Inside a robot's elbow, a cable harness comes through the hollow joint and twists by 108° each way as the joint turns. A bracket must hold the harness's clip well away from the joint, so that a long straight stretch shares the twist.

- Stands on a post 20 mm across with an M8 thread, 45.65 mm from the joint's axis.
- The clip is held by one M6 screw. The centre of its eye lies 25 mm to the side of that screw and 14.5 mm in front of the mounting face.
- The eye must lie on the joint's axis within 2 mm; the M6 screw is 141 mm above the post.
- Loose wires and hoses lie all round, so nothing may chafe them.
- Carries only the harness's weight and twist.
- Clean, dry air; 300 a year.

The clip sits 141 mm above a single screw, so the bracket is a tall angle: a foot on the post and an upright for the clip. It is cut by laser from stainless steel 304 and folded once, which needs no paint that could rub off on the wires. Tumbling takes the sharp edges away, but a square corner could still catch a wire, so the four free corners of foot and upright are cut with a radius of 5 mm.

The foot's hole follows from the clip. With the eye 25 mm to the side, √(45.65² - 25²) = 38.2 mm remains, and the eye's own 14.5 mm leaves 23.7 mm from hole to the upright's outer face. A round 25 mm would put the eye 1.3 mm off the axis. That is too much: a fold is true to about 0.5°, which is 1.2 mm at a height of 141 mm, so the eye could end up 2.5 mm off where 2 mm is allowed. With the hole at 23.7 mm the fold takes 1.2 mm, and 0.8 mm remains for setting the foot on its post. The foot is 38 mm long and 25 mm wide.

A thickness of 4.76 mm gives the M6 thread nearly five turns, so no loose nut is needed in a crowded room. The upright ends 10 mm above that hole.

The model, in build123d:

```python
"""Small cable saddle."""

import math
from types import SimpleNamespace as Sizes
from build123d import *

def polar(r, angle):
    return r * math.cos(math.radians(angle)), r * math.sin(math.radians(angle))


def circle_of(d, count, first=0.0):
    return [polar(d / 2, first + 360 * k / count) for k in range(count)]


def shifted(points, x, y=0.0):
    return [(u + x, v + y) for u, v in points]


CLEAR = {3: 3.4, 4: 4.5, 5: 5.5, 6: 6.6, 8: 9, 10: 11, 12: 13.5, 16: 17.5}
CENTRE = ((0, 0),)
LID_T = 4.76
BEND_RADIUS = {1.52: 2, 2.66: 3.5, 3.04: 4, 4.76: 6, 6.35: 8}  # inside, by thickness
BIG_MOTOR = Sizes(frame=110, corner=148, pilot=95, circle=130, screw=8, ear=14, shaft=19, out=32, key=6, end_screw=6, stator=150, brake=30, encoder=24, torque=(14.3, 43))
MID_MOTOR = Sizes(frame=86, corner=114, pilot=70, circle=100, screw=6, ear=10, shaft=14, out=32, key=5, end_screw=5, stator=112, brake=36, encoder=30, torque=(4, 12))
LARGE = Sizes(motor=BIG_MOTOR, rating=2500, flange=368, flange_t=16, bolt=12, bolts=circle_of(342, 20), spigot=310, lip=300, carrier=270, height=56, out_bolt=12, out_bolts=circle_of(220, 12, 15),
              tube=60, seal=72, wheel=96, pinion=24, cup=264, lid_screws=circle_of(292, 10)[1:], posts=[(-50, 0)], saddle=202, grease_r=116)
SMALL = Sizes(motor=MID_MOTOR, rating=1000, flange=276, flange_t=14, bolt=8, bolts=circle_of(261, 16), spigot=246, lip=238, carrier=210, height=50, out_bolt=10, out_bolts=circle_of(160, 12, 15),
              tube=45, seal=55, wheel=76, pinion=20, cup=204, lid_screws=circle_of(229, 8)[1:], posts=[(-22, 40), (-62, 28)], saddle=141, grease_r=80)
MAIN_MODULE, CYCLOID_RATIO = 1.5, 50
MOTOR_SEAT = -80
MOTOR_COLLAR = 5
PINION_Z = (MOTOR_SEAT + MOTOR_COLLAR, -57, -41)
SADDLE = Sizes(foot=38, hole=23.7, wide=25, head=10, corner=5)  # it stands on the motor flange's first post, and holds the harness's clip on the joint's axis
for drive in LARGE, SMALL:
    drive.centres = MAIN_MODULE * (drive.wheel + drive.pinion) / 2
    drive.motor_screws = shifted(circle_of(drive.motor.circle, 4, 45), drive.centres)
    drive.ratio = CYCLOID_RATIO * drive.wheel / drive.pinion
    drive.gear = Sizes(module=MAIN_MODULE, teeth=drive.pinion, shaft=drive.motor.shaft, key=drive.motor.key, zs=PINION_Z, floor=MOTOR_SEAT + drive.motor.out + 1, screw=drive.motor.end_screw)
ON_BASE = (Align.CENTER, Align.CENTER, Align.MIN)


def rods(d, z0, z1, at=CENTRE, on=Plane.XY, mode=Mode.ADD):
    with Locations(on.offset(z0)), Locations(*at):
        Cylinder(d / 2, z1 - z0, align=ON_BASE, mode=mode)


def bores(d, z0, z1, at=CENTRE, on=Plane.XY):
    rods(d, z0, z1, at, on, Mode.SUBTRACT)


def prism(sketch, z0, z1, on=Plane.XY, taper=0, mode=Mode.ADD):
    extrude(on.offset(z0) * sketch, abs(z1 - z0), on.z_dir * math.copysign(1, z1 - z0), taper=taper, mode=mode)


def shape(points, radii=()):
    """A polygon with a radius at each corner that has one."""
    with BuildSketch() as sketch:
        area = sum(a[0] * b[1] - b[0] * a[1] for a, b in zip(points, [*points[1:], points[0]]))
        Polygon(*(points if area > 0 else points[::-1]), align=None)
        for point, r in zip(points, radii):
            if r:
                fillet(sketch.vertices().sort_by_distance((*point, 0))[0], r)
    return sketch.sketch


def angle_section(a, b, t):
    r = BEND_RADIUS[t]
    return shape([(0, 0), (a, 0), (a, t), (t, t), (t, b), (0, b)], (r + t, 0, 0, r))


def folded(outline, length, t=0, *holes):
    """Folded sheet: its web lies on XY and its bends run along Y."""
    with BuildPart() as part:
        prism(outline, -length / 2, length / 2, Plane.XZ)
        for d, at in holes:
            bores(d, 0, t, at)
    return part.part


def saddle_face(drive):
    return Plane((0, 0, drive.saddle), (0, 1, 0), (-1, 0, 0))


drive = SMALL

with BuildPart() as saddle:
    add(folded(angle_section(SADDLE.foot, drive.saddle + SADDLE.head, LID_T), SADDLE.wide, LID_T, (CLEAR[8], [(SADDLE.hole, 0)])))
    bores(6, -LID_T, 0, on=saddle_face(drive))
    for along, out in (Axis.X, Axis.Z), (Axis.Z, Axis.X):  # the free corners of upright and foot, which would catch a wire
        fillet(saddle.edges().filter_by(along).sort_by(out)[-2:], SADDLE.corner)

result = saddle.part
```
